This plate closes a quadcopter's arm sandwich from below, and the battery is strapped against it. Datum: body centre, +y to the rear.

Four arms, 5 mm thick, lie on top at 24° (front) and 27° (rear) to the cross axis. Each has M3 clearance holes over (±15.25, ±35.5) and 10 mm further out, plus a 2.53 mm hole 9 mm further in, meant for locating it. Screws enter from below: the inner ones run into posts and the outer ones into press nuts, on a second plate that lies on the arms.

The soft battery pack, 34.4 mm wide, covers y = −46 to 29; nothing hard may dent it. Two 15 mm straps at y = 4.5 and −11.5 pass round plate and pack. The heads of four board screws, 30.5 × 30.5 mm apart, hang in the gap above and must be reachable with a 2 mm key at assembly. After that a rubber pad, 37 × 62 mm and 2 mm thick, is stuck centrally under the plate to grip the pack.

The arms pull up with 14 N each, and see 100 N at their ends in a crash. Keep it light. Yearly need: 400.

Flat work with many holes suits routing from plate: 2 mm 7075-T6, cut underside up so that the countersinks are made in the same setting.

The heads of the front post screws face the pack, so all four get 6 mm countersinks and flush heads. The outer arm screws lie more than 24 mm from the centreline, clear of the pack, and need only plain 3.2 mm holes.

Reamed 2.48 mm holes hold pressed 2.5 mm dowels, which stand up into the arms' holes and stop them swinging about their screws. Four 4.5 mm holes let the key through to the board screws.

The waist is 38 mm wide, so the straps lie in close beside the pack. Two openings of 21 × 22 mm and two slots of 15 × 6 mm take out metal between the screw lines.

The model, in build123d:

```python
"""Bottom plate."""

from math import cos, radians, sin, tan
from build123d import *

PLATE_T = 2
SWEEPS = {-1: 24, 1: 27}  # front and rear arms, from the cross axis; each runs through its corner post
POST_X = 15.25
POST_Y = 35.5
NUT_STEP = 10  # from the post out along the arm to the press nut
M3_HOLE = 3.2
DOWEL_AT = -9
DOWEL_SEAT = 2.48
LOBE_R, WAIST, BOTTOM_L = 4.8, 19, 90
STACK = 30.5  # standard flight stack, 30.5 x 30.5, M3
OPENING_W, OPENING_L, OPENING_Y, OPENING_R = 21, 22, 13, 4  # two openings lighten the bottom plate and its pad
KEY_HOLE = 4.5  # lets a key through the bottom plate to each stack screw before the pad is stuck on
CSK_D = 6
ROTORS = [("front left", 1, -1, 229, 150), ("front right", -1, -1, 330, 277), ("rear right", -1, 1, 277, 60), ("rear left", 1, 1, 207, 230)]


def corners(x, y):
    return [(sx * x, sy * y) for _, sx, sy, _, _ in ROTORS]


def on_arm(sx, sy, along, across=0):
    """A place in the frame, so far out from an arm's post and so far from its middle line, away from the waist."""
    c, s = cos(radians(SWEEPS[sy])), sin(radians(SWEEPS[sy]))
    return sx * (POST_X + along * c - across * s), sy * (POST_Y + along * s + across * c)


NUTS = [on_arm(sx, sy, NUT_STEP) for _, sx, sy, _, _ in ROTORS]
DOWELS = [on_arm(sx, sy, DOWEL_AT) for _, sx, sy, _, _ in ROTORS]


def both_sides(half):
    """A closed list of corners (x, y, radius) from those of its +x half."""
    return half + [(-x, y, r) for x, y, r in half[::-1] if x]


def outline(points):
    """A face inside straight edges, each corner (x, y, radius) rounded."""
    spots, ends = [Vector(x, y) for x, y, _ in points], []
    for k, (p, (_, _, r)) in enumerate(zip(spots, points)):
        a, b = (spots[k - 1] - p).normalized(), (spots[(k + 1) % len(spots)] - p).normalized()
        half = radians(a.get_angle(b)) / 2
        ends.append((p + a * (r / tan(half)), p + (a + b).normalized() * (r / sin(half) - r), p + b * (r / tan(half))) if r else (p, p, p))
    edges = []
    for (a, m, b), (c, _, _) in zip(ends, ends[1:] + ends[:1]):
        edges += [Edge.make_three_point_arc(a, m, b)] if a != b else []
        edges.append(Edge.make_line(b, c))
    face = Face(Wire(edges))
    return face if face.normal_at().Z > 0 else -face


SQUARE_END = [(11, BOTTOM_L / 2, 4), (17, 42, 4)]


def lower_outline(front):
    """The plate's outline: a waist, and a lobe along each arm root. front: corners of the edge between the front lobes."""
    def quarter(sy, end):
        lobe = [(*on_arm(1, sy, NUT_STEP + LOBE_R, across), 4.2) for across in (LOBE_R, -LOBE_R - 0.4)]
        return [(x, sy * y, r) for x, y, r in end] + lobe + [(WAIST, sy * 19, 12)]
    return outline(both_sides(quarter(1, SQUARE_END) + quarter(-1, front)[::-1]))


with BuildPart() as plate:
    with BuildSketch():
        add(lower_outline(SQUARE_END))
        with GridLocations(0, 2 * OPENING_Y, 1, 2):
            RectangleRounded(OPENING_W, OPENING_L, OPENING_R, mode=Mode.SUBTRACT)
        with Locations((0, 39), (0, -39)):
            RectangleRounded(15, 6, 2.5, mode=Mode.SUBTRACT)  # lightening
    extrude(amount=PLATE_T)
    with Locations(*NUTS):
        Hole(M3_HOLE / 2)
    with Locations(*[Location((x, y, 0), (180, 0, 0)) for x, y in corners(POST_X, POST_Y)]):  # flush heads, which can't dent the battery
        CounterSinkHole(M3_HOLE / 2, CSK_D / 2, counter_sink_angle=90)
    with Locations(*corners(STACK / 2, STACK / 2)):
        Hole(KEY_HOLE / 2)
    with Locations(*DOWELS):
        Hole(DOWEL_SEAT / 2)

result = plate.part
```
